When a robot joint runs away, this piece absorbs the blow and is then thrown away. Two serve each of two joints, so we need 12,000 a year.

It lies on a flat cast seat. Take the vertical face of a cast abutment as zero: the piece rests against it. A hardened 16 mm pin arrives from the other side with its surface 43 mm from that face. A urethane pad, 12 wide, 9 high and 2 thick, is glued on where the pin hits. An M3 tapped hole in the seat, 5.5 mm from the abutment on the line of the blow, may hold the piece in place but must not carry the blow.

The blow is 90 J, or 105 J if the drive keeps pushing. Force must stay below 18 kN, and the pin may travel 13.5 mm after it touches the pad. In normal use a drive can lean on it with 1.4 kN, which must leave no mark. Moving parts pass 11 mm above the seat, and a round flange stands to one side, 20 mm from the line of the blow at mid-length and 23 mm from it at 16 mm from the abutment. Indoors, dry.

The blow needs a nearly even force over about 10 mm, which a solid block or a thin pad cannot give. A ring folding at six plastic hinges does, four at the edges of its lugs and two at its sides. I take S235, which stretches far before it tears.

The ring is 32 mm outside with a 5 mm wall, cut from 9.53 mm plate that fits under the 11 mm limit. With 12 mm wide lugs at nose and tail, the hinges' lever is 13.5 − 6 = 7.5 mm. The force then starts at 4 × (300 × 9.53 × 5² / 4) / 7.5 = 9.5 kN, but the lever grows to 13 mm as the ring flattens. With some 1.5 mm for the pad, 12 mm are left for folding. Over these each quarter of the ring turns by 0.57 rad, and at a steady 300 MPa the hinges take 8 × 17.9 N m × 0.57 = 82 J. So 90 J need a mean of 330 MPa, and 105 J 385 MPa. S235 breaks at 360 to 510 MPa, so its hardening can give that and keep the force nearly even, but soft plate may fold too far. Hard plate will push the force up. A crash test must therefore confirm both the 13.5 mm and the 18 kN limit. If the ring folds too far, a 5.5 mm wall takes a quarter more.

Folding also swells each side from 16 to 21 mm and moves it 6 mm toward the abutment. The flange is 23 mm off there, which leaves 1 to 2 mm, so the test must watch that gap too. The drive's 1.4 kN is far below folding.

The tail spreads to an 18 mm foot to lower the pressure on the casting. The screw has a 3.4 mm clearance hole, so the foot, not the screw, takes the blow; its head is sunk. Laser cutting gives the outline, a mill the bore and screw seat, and zinc the protection.

The model, in build123d:

```python
"""Crush ring."""

from build123d import *

CENTRE = [(0, 0)]
CLEAR = {3: 3.4, 4: 4.5, 5: 5.5, 8: 9}
COUNTERBORE = {3: 6.5, 4: 8, 5: 9.5, 8: 17}
CRUSH_D, CRUSH_WALL, CRUSH_T, CRUSH_FILLET = 32, 5, 9.53, 2  # 3/8 inch plate
CRUSH_NOSE, CRUSH_TAIL, CRUSH_SCREW_X, CRUSH_SEAT = 19, 22, 16.5, 6.2  # from the ring's centre and underside
CRUSH_LUG_W, CRUSH_FOOT_W = 12, 18  # the tail spreads to a foot on the abutment


def rounds(d, z0, z1, at=CENTRE, mode=Mode.ADD):
    with Locations(*[(x, y, (z0 + z1) / 2) for x, y in at]):
        Cylinder(d / 2, abs(z1 - z0), mode=mode)


def holes(d, z0, z1, at=CENTRE):
    rounds(d, z0, z1, at, Mode.SUBTRACT)


with BuildPart() as ring:
    with BuildSketch() as outline:
        Circle(CRUSH_D / 2)
        flank = [(CRUSH_TAIL, CRUSH_FOOT_W / 2), (CRUSH_SCREW_X, CRUSH_LUG_W / 2), (-CRUSH_NOSE, CRUSH_LUG_W / 2)]
        Polygon(*flank, *[(x, -y) for x, y in flank[::-1]], align=None)
        fillet(outline.vertices().sort_by_distance((0, 0, 0))[:4], CRUSH_FILLET)
        Circle(CRUSH_D / 2 - CRUSH_WALL, mode=Mode.SUBTRACT)
    extrude(amount=CRUSH_T)
    holes(CLEAR[3], 0, CRUSH_T, [(CRUSH_SCREW_X, 0)])
    holes(COUNTERBORE[3], CRUSH_SEAT, CRUSH_T, [(CRUSH_SCREW_X, 0)])

result = ring.part
```
